Ten times a year we need the link between a ball nut and the platform that it pushes. Datum: the screw's axis, at the nut's flange face.
- Nut: body 28 mm across and 47 mm long; its flange has 5.5 mm holes on a 38 mm circle, four of them at 45° to the vertical.
- Platform: its underside is 60 mm above the axis, with 5.5 mm holes 14 mm to each side, 10 mm behind the flange face.
- Thrust: 113 N in both directions.
- The screw's height and side position vary by about 0.1 mm between robots. The nut must not be forced off its screw's line.
- Room: 25 mm to one side of the axis, 24 mm to the other, where the platform's rail carriage stands, and 43 mm below it.
- Open to spray mist.

The thrust acts 60 mm below the platform, so the joint at the top has to resist tipping: 113 N × 60 mm = 6.8 N·m. Both screws stand in one row, and only the depth of the top face works against it. At 20 mm thick the lever is 10 mm, and each M5 screw takes 340 N. Their threads are 16 mm deep.

The bracket is milled from 6061-T6, 44 mm wide and 82 mm high. The nut's bore is 28.3 mm, which leaves 0.15 mm all round. The nut finds its own line on the screw before the flange is tightened, and the platform's clearance holes do the same at the top. The thrust then passes through the flange's clamped joint, not through the bore.

Four M5 threads for the flange, 14 mm deep, leave 2.3 mm of metal to the bore.

The part in CadQuery (millimetres):

```python
"""Nut bracket. The screw's axis is x = y = 0, with y upward; the nut's flange face is z = 20."""

import cadquery as cq

LEAD_IN = 0.5
PLATE, DECK_T, PROFILE = 5, 4, 20
FLOOR_Z = 64
FRAME_POST_L = 114
ROUND_POST_L = 64
FLOOR_TOP = FLOOR_Z + PLATE
MID_Z = FLOOR_TOP + FRAME_POST_L
MID_TOP = MID_Z + PLATE
DECK_Z = MID_TOP + ROUND_POST_L
DECK_TOP = DECK_Z + DECK_T

RAIL_W = 15
BLOCK_H = 28
BASE_Z = DECK_TOP + PROFILE
RING_H = 22
RING_Z = BASE_Z + PLATE
RING_TOP = RING_Z + RING_H
SLEW_HUB_H = 24
TRAY, TRAY_Z = (544, 430), RING_TOP + SLEW_HUB_H
TRAY_TOP = TRAY_Z + PLATE
STOP = (10, 20, 108)
WALL = (TRAY[0] - 2 * STOP[0], RAIL_W, 75)
WALL_TOP = TRAY_TOP + WALL[2]
NUT_D = 28
NUT_PCD = 38
CROSS_Z = 375
CROSS_BLOCK_W = 44
CROSS_FOOT_DY = 14
NUT_BRACKET_T = 20
PLATFORM_Z = WALL_TOP + BLOCK_H

END_TAP = 16

top = PLATFORM_Z - CROSS_Z
bracket = (
    cq.Workplane("XY", origin=(0, -CROSS_BLOCK_W / 2, 0))
    .box(CROSS_BLOCK_W, top + CROSS_BLOCK_W / 2, NUT_BRACKET_T, centered=(True, False, False))
    .faces(">Z")
    .workplane(origin=(0, 0, NUT_BRACKET_T))
    .hole(NUT_D + 0.3)  # the nut finds the screw's height before its flange is tightened
    .faces(">Z")
    .edges("%CIRCLE")
    .chamfer(LEAD_IN)
    .faces(">Z")
    .workplane(origin=(0, 0, NUT_BRACKET_T))
    .polarArray(NUT_PCD / 2, 45, 360, 4)
    .hole(5, 14)
    .faces(">Y")
    .workplane(origin=(0, top, NUT_BRACKET_T / 2))
    .pushPoints([(CROSS_FOOT_DY, 0), (-CROSS_FOOT_DY, 0)])
    .hole(5, END_TAP)
)

result = bracket
```
